The left upright of a treadmill stand needs a short arm at its foot to take the removable base. The upright is oval steel tube, 80 mm front to back and 40 mm wide, with 12.7 mm nose radii and 67.3 mm flank radii, leaning back 13 degrees. Datum is the upright's axis where it is 21.3 mm above the floor. The arm runs level and straight rearward from there, and its end face is 114 mm behind the datum. It meets a base tube of 28.6 mm outside diameter, which should look continuous with it.

A solid spigot on the base, 23.1 mm in diameter, enters the arm by 55 mm. An M8 bolt from the outer side screws into it, 26 mm from the joint. A hard lean on the handrail can put 810 N upward on the base, 172 mm behind the upright's rear face and 101 mm to the inner side. Make 30,000 a year.

Matching the base tube fixes the outside at 28.6 mm, and the spigot limits the wall to 2.75 mm. I choose steel tube with a 2.5 mm wall. Its 23.6 mm bore leaves 0.25 mm a side, enough to slide in after painting.

At the weld the load gives 810 x 172 = 139 Nm of bending, which on 1,230 mm³ is 113 MPa. The sideways offset adds 82 Nm of twist, or 33 MPa in shear. S235 carries both.

The front end is coped to the upright's rear nose, including its 13 degree lean. The sides of the tube reach about 13 mm further forward than its middle, so the weld wraps the nose and runs partly along the flanks. A square-cut end would touch only at the nose.

One 8.5 mm hole goes through the outer wall only, 26 mm from the rear end, for the bolt. The part is sawn, coped, drilled and welded on.

The model, in FreeCAD:

```python
"""Left stub. Coped to the upright's rear nose.

x is to the right, y forward, z up. The origin is 44 mm behind the datum, at the same height.
"""

from math import cos, radians, sin

import FreeCAD as App
import Part
from FreeCAD import Vector

sind, cosd = (lambda a, f=f: f(radians(a)) for f in (sin, cos))
rail_h = 40
foot_section = (38, 3)
base_section = (28.6, 2)
stub_section = (base_section[0], 2.5)
slope = 9.4
rail_top = rail_h / 2
foot_s = -928
foot_n = -rail_top - foot_section[0] / 2
foot_cap_d = 44
lean = 13
pivot_z = foot_cap_d / 2 - foot_s * sind(slope) - foot_n * cosd(slope)
oval_w = 40
oval_long = 80
nose_angle = 60
sole_z = 7
oval_step = (oval_long - oval_w) / 2 / (sind(nose_angle) + cosd(nose_angle) - 1)
nose_r = oval_long / 2 - oval_step * cosd(nose_angle)
upright_low = (sole_z - pivot_z) / cosd(lean)
base_z = sole_z + base_section[0] / 2
base_seam = -70
base_bolt_y = -44


def oval():
    """The uprights' section: two noses and two flanks."""
    x = nose_r * sind(nose_angle)
    y = oval_long / 2 - nose_r + nose_r * cosd(nose_angle)
    a, b = oval_w / 2, oval_long / 2
    arcs = [
        Part.Arc(Vector(x, -y, 0), Vector(a, 0, 0), Vector(x, y, 0)),
        Part.Arc(Vector(x, y, 0), Vector(0, b, 0), Vector(-x, y, 0)),
        Part.Arc(Vector(-x, y, 0), Vector(-a, 0, 0), Vector(-x, -y, 0)),
        Part.Arc(Vector(-x, -y, 0), Vector(0, -b, 0), Vector(x, -y, 0)),
    ]
    return Part.Face(Part.Wire([arc.toShape() for arc in arcs]))


stub_end = 22
side = -1

stub_start = Vector(0, base_seam, 0)
stub_length = stub_end - base_seam
forward = Vector(0, 1, 0)
stub = Part.makeCylinder(stub_section[0] / 2, stub_length, stub_start, forward).cut(
    Part.makeCylinder(stub_section[0] / 2 - stub_section[1], stub_length, stub_start, forward)
)

upright = oval().extrude(Vector(0, 0, upright_low - 40))
upright.Placement = App.Placement(
    Vector(0, 0, pivot_z - base_z),
    App.Rotation(Vector(1, 0, 0), lean),
)

stub_bolt_hole = Part.makeCylinder(
    8.5 / 2,
    4,
    Vector(side * base_section[0] / 2, base_bolt_y, 0),
    Vector(-side, 0, 0),
)

result = stub.cut(upright).cut(stub_bolt_hole)
Part.show(result)
```
